In a robot's finger, a cord with a spliced eye makes the last joint follow the one before it, over pulleys of 4.5 mm cord radius. Cords and castings scatter, so the fingertip's angle has to be set once at assembly, by at least 5 degrees each way, and then stay put.

Requirements for the part that holds the eye:

- It is clamped on a flat metal back by one M1.6 pan-head screw, head 3.2 mm.
- The cord is 0.8 mm thick and must not slip off.
- It is set by hand or with tweezers while the screw is loose.
- A cover's boss stands 3.1 mm from the screw's axis.
- 50,000 a year.

Five degrees on a 4.5 mm radius is 0.4 mm of cord. A slotted slider would do it, but could creep under pull. A round post with its hole off centre needs no more than a turn: 0.5 mm of throw moves the eye 0.5 mm each way, or 6 degrees, and the screw then clamps it.

The post is 3.6 mm across and 0.9 mm high, just over the cord's thickness. A 5 mm flange, 0.3 mm thick, keeps the eye on, and its knurled edge is the grip for setting. At full throw the flange reaches 3.0 mm from the screw, inside the 3.1 mm that is free. The 1.7 mm hole leaves 0.45 mm of wall at its thinnest.

Free-cutting brass suits so small a turned piece. It is turned, knurled and parted off in one go, and the hole is drilled in a jig.

The model, in FreeCAD:

```python
"""Cord eccentric. Takes the coupling cord's eye. It is turned by its knurled flange until the fingertip lies on its gauge, and clamped by its screw."""

import FreeCAD as App
import Part
from FreeCAD import Vector

Z = Vector(0, 0, 1)
ECCENTRIC = (3.6, 0.9, 5, 0.3)
THROW = 0.5


def eccentric_hole():
    d, depth = 1.7, 2.5
    top = ECCENTRIC[1] + ECCENTRIC[3]
    return Part.makeCylinder(d / 2, depth + 0.2, Vector(THROW, 0, top + 0.2), -Z)


waist, high, flange, thick = ECCENTRIC

body = Part.makeCylinder(waist / 2, high)
body = body.fuse(Part.makeCylinder(flange / 2, thick, Vector(0, 0, high))).removeSplitter()

result = body.cut(eccentric_hole())
Part.show(result)
```
